- Closes the front of a yacht wheel's hub and traps the collar of a screw, so that the screw can draw the wheel forward.
- Datum: the hub's front face. The hub is Ø87, its edge bevelled 3.5 x 45°.
- A sleeve of Ø58.94 h7 stands 1 mm out of the hub and is what the part centres on.
- The collar, Ø58 x 4.5, rests on the sleeve's end. It must turn freely, with 0.3 to 0.8 mm of end play. Its Ø50 boss runs on forward.
- A Ø98 hand knob turns with the collar; its rear face is 12 mm from the datum and must not rub.
- Five M5 x 70 countersunk screws to ISO 10642, on Ø72, pass the 52 mm hub into a tapped ring 10 mm thick behind it. They should fill at least 7 mm of it.
- Pull from the collar: 200 N.
- Salt spray, in sight.
- Number: 300 a year.

The collar sits between 1 and 5.5 mm from the datum. A recess 6 mm deep therefore gives it 0.5 mm of end play. The same Ø59 H8 recess fits over the sleeve's last millimetre and centres the part, so one cut does both jobs.

In front of the recess a lip 4.5 mm thick closes in to Ø51. It clears the Ø50 boss and overlaps the collar by 3.5 mm all round, ample for 200 N.

The ring stands 10.5 mm in front of the hub. That leaves 1.5 mm to the knob, and the screws reach 70 - 10.5 - 52 = 7.5 mm into the tapped ring. Their 90° countersinks keep the heads flush, out of the knob's way.

Outside, Ø86 nearly matches the hub. A 2.5 mm lip reaches back over the bevel, 0.3 mm clear radially so that the flat faces clamp first.

It is turned from 316 hollow bar, recess and seat in one chucking so that they run true, then drilled and passivated.

CAD program (CadQuery, mm):

```python
"""Retaining ring."""

import cadquery as cq

EDGE = 0.5
CHAMFER = 1
HUB_BORE = 59
PAIRS = 5
BOLT_CIRCLE = 72
SCREW_ANGLE = 120
RING_D = 86
LIP_H, LIP_LAND = 2.5, 0.2  # the lips stand 0.3 clear of the bevels, so the flat faces seat
RETAINER_T, RETAINER_BORE, RECESS_L = 10.5, 51, 6  # gives the collar 0.5 of end play
SCREW_CLEAR_D = 5.5
HEAD_D = 11.2
LIP_R = RING_D / 2 - LIP_LAND - LIP_H

ring = (
    cq.Workplane("XZ")
    .polyline([
        (RETAINER_BORE / 2, RECESS_L),
        (HUB_BORE / 2, RECESS_L),
        (HUB_BORE / 2, 0),
        (LIP_R, 0),
        (LIP_R + LIP_H, -LIP_H),
        (RING_D / 2, -LIP_H),
        (RING_D / 2, RETAINER_T - CHAMFER),
        (RING_D / 2 - CHAMFER, RETAINER_T),
        (RETAINER_BORE / 2 + EDGE, RETAINER_T),
        (RETAINER_BORE / 2, RETAINER_T - EDGE),
    ])
    .close()
    .revolve(360, (0, 0, 0), (0, 1, 0))
    .faces(">Z")
    .workplane(origin=(0, 0, RETAINER_T))
    .polarArray(BOLT_CIRCLE / 2, SCREW_ANGLE, 360, PAIRS)
    .cskHole(SCREW_CLEAR_D, HEAD_D, 90, depth=RETAINER_T)
)

result = ring
```
